A connecting link, 8 mm thick with 8 mm bushed eyes, joins a crank to a push rod inside a sealed gas breaker pole. The same pin is wanted for both joints.

- Crank end: the link runs beside a 12 mm thick crank with an 8 mm hole, 0.2 mm clear of it, so the pin is loaded overhung.
- Rod end: the link runs in the middle of a fork 20 mm across.
- Both joints must stay together with 20.4 mm between the pin's retainers.
- Worst load: 80 N·m on the crank with the rod jammed near dead centre, which puts 5,800 N on the pin.
- The rod end moves inside a 38 mm bore.
- 2,000 operations, with no chance to grease.
- 6,000 pins a year.

The crank joint sets the strength. The link's middle is 4.2 mm from the crank's face, so 5,800 N bends the pin there with 24 N·m. On 7.95 mm diameter that is about 490 MPa, too much for soft steel. I turn the pin from 42CrMo4, harden it to 52 HRC and grind it. The hard ground surface also suits a dry-running bush.

It is ground to 7.95 mm for 0.05 mm of play in 8 mm holes. Two grooves, 6 mm in diameter and 0.75 wide, take standard E-clips and stand 20.4 mm apart, so one pin fits both joints. They lie outside the loaded length, where they do not weaken it. The pin is 26 mm long, which leaves 2 mm beyond each groove and stays well inside the 38 mm bore. One end is chamfered to lead it in.

The part in CadQuery (millimetres):

```python
"""Link pin."""

import cadquery as cq

PIN_D, PIN_PLAY, PIN_GRIP, PIN_L = 8, 0.05, 20.4, 26
PIN_CLIP = (6, 12, 0.7)
CLIP_PLAY = 0.05


def ring(bore, outside, height, z=0):
    return (
        cq.Workplane("XY")
        .workplane(offset=z)
        .circle(outside / 2)
        .circle(bore / 2)
        .extrude(height)
    )


pin = (
    cq.Workplane("XY")
    .circle((PIN_D - PIN_PLAY) / 2)
    .extrude(PIN_L / 2, both=True)
    .faces(">Z")
    .edges()
    .chamfer(0.5)
)
width = PIN_CLIP[2] + CLIP_PLAY
for z in (PIN_GRIP / 2, -PIN_GRIP / 2 - width):
    pin = pin.cut(ring(PIN_CLIP[0], PIN_D, width, z))

result = pin
```
